People slide a 16.5 kg server out of its rack by two front handles, and I'd like you to design them. We need 6,000 a year. Each mounts on a 2 mm steel plate with two countersunk holes 50 mm apart, one above the other. M4 x 8 screws come through from behind and reach 6 mm past the plate's front. The plate extends 8 mm to one side of the hole line and 10.8 mm to the other.

Rack screws sit 38.1 mm above and below the middle, 2 mm to the side of the hole line, and a screwdriver must get to them from the front. The cabinet door leaves 38 mm in front of the plate. Allow 200 N straight forwards on one handle. It is handled with bare hands in a dry room.

Two fingers and a straight pull call for a simple loop. I bend it from 10 x 7 mm aluminium bar, 6063, with edges rounded to 1.5 mm. It stands 26 mm out, which leaves 19 mm behind the bar for fingers, 43 mm between the legs, and 12 mm to the door.

With 200 N at mid-span and the ends taken as free to turn, the bar sees 200 x 50 / 4 / 76 = about 33 MPa.

The bends have a 15 mm centre-line radius. That leaves 7.5 mm of straight leg at each end, enough for an M4 thread 7.2 mm deep, and the screws use 6 mm of it. The bar is bent in temper T4, then aged to T6, tapped in a jig and anodised. Each leg's outer face is 28.5 mm from the middle, so the rack screws at 38.1 mm stay open to a driver.

The model, in OpenSCAD:

```openscad
// Handle.

$fn = 96;

HANDLE_SPAN = 50;
HANDLE_OUT = 26;
HANDLE_BAR = [10, 7];
HANDLE_R = 15;
HANDLE_CHAMFER = 5;
HANDLE_THREAD = 7.2;
HANDLE_PILOT = 8.5;

half = HANDLE_SPAN / 2;
bow = HANDLE_OUT - HANDLE_BAR[1] / 2;
eps = 0.01;

module bar() {
    offset(r = 1.5) offset(delta = -1.5)
        square([HANDLE_BAR[1], HANDLE_BAR[0]], center = true);
}

// One leg and its bend, lying in the XY plane
module leg() {
    translate([0, -half, 0])
        rotate([90, 0, 90])
            linear_extrude(bow - HANDLE_R + eps) bar();
    translate([bow - HANDLE_R, -half + HANDLE_R, 0])
        rotate([0, 0, -90])
            rotate_extrude(angle = 90)
                translate([HANDLE_R, 0]) bar();
}

module bow_bar() {
    rotate([90, 0, 90]) {
        leg();
        mirror([0, 1, 0]) leg();
        translate([bow, 0, 0])
            rotate([90, 0, 0])
                linear_extrude(2 * (half - HANDLE_R + eps), center = true) bar();
    }
}

// Chamfered hole with a narrower pilot, going up from z = 0
module screw_hole() {
    translate([0, 0, -eps]) {
        cylinder(h = HANDLE_CHAMFER / 2 + eps, r1 = HANDLE_CHAMFER / 2 + eps, r2 = 0);
        cylinder(h = HANDLE_THREAD + eps, d = 4);
        cylinder(h = HANDLE_PILOT + eps, d = 3.3);
    }
}

module handle() {
    difference() {
        bow_bar();
        for (z = [-half, half])
            translate([0, 0, z])
                rotate([-90, 0, 0]) screw_hole();
    }
}

handle();
```
